Inside a figure's head, this lever carries the wooden chin and opens it when a tube rises behind the axle. Datum: jaw axle, in the head's middle.

- Pivot: a brass sleeve, 6.92 mm in diameter and 29.6 mm long, soldered in.
- Chin: flat back 28 ahead. Two 2.9 mm screws, 22 below the axle, at 1 and 15 to the left.
- Tube: 30 behind the axle, with a flat collar of 23 mm diameter whose top is 4 below the axle when shut. Its middle, 8.1 mm across, is open for another rod.
- Closing spring: stands upright, 52 behind the axle and 7 to the right, and pulls down from about 20 above it.
- Swing 12°. With the chin blocked, the collar pushes with up to 22 N.
- 12 a year.

All loads but the chin's screws lie in one upright plane, so a flat cheek with one bent flange is enough. I cut it from 1.52 mm brass, which solders easily to the sleeve.

The cheek stands 6.5 to 8 mm right of the middle. There its nose lands on the solid ring of the collar and misses the open centre. The nose has a 4 mm radius and rolls on the collar as the jaw swings. Behind it, the arm climbs to a level horn with a 3 mm hole for the spring.

In front, the flange is 14 mm high, 29 mm wide and bent to a 1.5 mm inside radius. Its 3.4 mm screw holes and the 7 mm pivot hole are drilled after bending, so that chin and axle stay in line.

With the chin blocked, the moment is 22 N × 30 mm = 0.66 N m. On a 7 mm deep arm, that gives about 53 MPa, modest for brass sheet.

The part in build123d (millimetres):

```python
"""Jaw lever. The origin is on the jaw axle, at the cheek's right face, 8 to the right of the head's middle.

x points back, y up and z to the figure's left, so DOWN drills toward its right and LEFT toward its back.
"""

from math import atan2, degrees, hypot
from typing import NamedTuple
from build123d import *

DOWN = (0, 0, -1)
LEFT = (1, 0, 0)
JAW_BACK = 58
BRASS_SHEET = 1.52
JAW_PIVOT, JAW_NOSE, JAW_LEVER_X, JAW_HORN, JAW_SCREWS, JAW_SCREW_Z = (-30, 1206), 4, -8, (52, 22), (1, 15), 1184


class Bore(NamedTuple):
    """A drilled hole: tap is the length of its thread, sink the diameter of its countersink."""
    at: tuple
    along: tuple
    d: float
    depth: float
    tap: float = 0
    sink: float = 0
    ream: bool = False
    flat: bool = False


PITCH = {2: 0.4, 3: 0.5, 4: 0.7, 5: 0.8, 6: 1.0}


def drill(bores):
    """Drills the part that is being built."""
    tools = []
    for bore in bores:
        r = bore.d / 2
        core = r - PITCH[bore.d] / 2 if 0 < bore.tap < bore.depth else r
        mouth = [(bore.sink / 2, 0), (r, bore.sink / 2 - r)] if bore.sink else [(r, 0)]
        step = [(r, bore.tap), (core, bore.tap)] if core < r else []
        profile = [(0, 0), *mouth, *step, (core, bore.depth), (0, bore.depth + 0.6 * core * (not bore.flat))]
        bit = Solid.revolve(Face(Wire.make_polygon([(x, 0, z) for x, z in profile])), 360, Axis.Z)
        tools.append(Plane(bore.at, z_dir=bore.along) * bit)
    add(tools, mode=Mode.SUBTRACT)


def lever_outline(bosses, width):
    """Round bosses (x, y, radius) joined one to the next by bars."""
    with BuildSketch(mode=Mode.PRIVATE) as outline:
        for (x0, y0, _), (x1, y1, _) in zip(bosses, bosses[1:]):
            with Locations(((x0 + x1) / 2, (y0 + y1) / 2)):
                Rectangle(hypot(x1 - x0, y1 - y0), width, rotation=degrees(atan2(y1 - y0, x1 - x0)))
        for x, y, radius in bosses:
            with Locations((x, y)):
                Circle(radius)
    return outline.sketch


def through(x, y, d, thickness, **how):
    return Bore((x, y, thickness), DOWN, d, thickness, **how)


JAW_FLANGE = (-JAW_BACK - JAW_PIVOT[0], JAW_SCREW_Z - JAW_PIVOT[1], 14, 29)  # from the pivot: its face, its middle; height, width
JAW_BEND_R = 1.5
JAW_KNEE = (JAW_HORN[0] - 10, JAW_HORN[1])  # the horn ends level, clear of the coils of its spring
JAW_LEVER_HOLES = [through(0, 0, 7, BRASS_SHEET), *(Bore((*JAW_FLANGE[:2], x - JAW_LEVER_X), LEFT, 3.4, BRASS_SHEET) for x in JAW_SCREWS)]


def jaw_lever_cheek():
    """The flat part of the jaw lever, up to its bend."""
    y, z, height, _ = JAW_FLANGE
    with BuildSketch(mode=Mode.PRIVATE) as cheek:
        add(lever_outline([(y + 9, z + 2, 4), (y + 13, -3, 4), (0, 0, 7), (18, 7, 4), (-JAW_PIVOT[0], 8, 4), (*JAW_KNEE, 4), (*JAW_HORN, 4)], 7))
        add(lever_outline([(-JAW_PIVOT[0], 8, 4), (-JAW_PIVOT[0], 0, JAW_NOSE)], 7))
        with Locations((y + JAW_BEND_R + BRASS_SHEET, z)):
            Rectangle(10, height, align=(Align.MIN, Align.CENTER))
        with Locations(JAW_HORN):
            Circle(1.5, mode=Mode.SUBTRACT)
    return cheek.sketch


y, z, height, width = JAW_FLANGE
outer = JAW_BEND_R + BRASS_SHEET
with BuildPart() as lever:
    extrude(jaw_lever_cheek(), amount=BRASS_SHEET)
    with BuildSketch(Plane.XZ.offset(-z)):
        with Locations((y + outer, outer)):
            Circle(outer)
            Circle(JAW_BEND_R, mode=Mode.SUBTRACT)
            Rectangle(outer, outer, align=Align.MAX, mode=Mode.INTERSECT)
        with Locations((y, outer)):
            Rectangle(BRASS_SHEET, width - outer, align=Align.MIN)
    extrude(amount=height / 2, both=True)
    drill(JAW_LEVER_HOLES)

result = lever.part
```
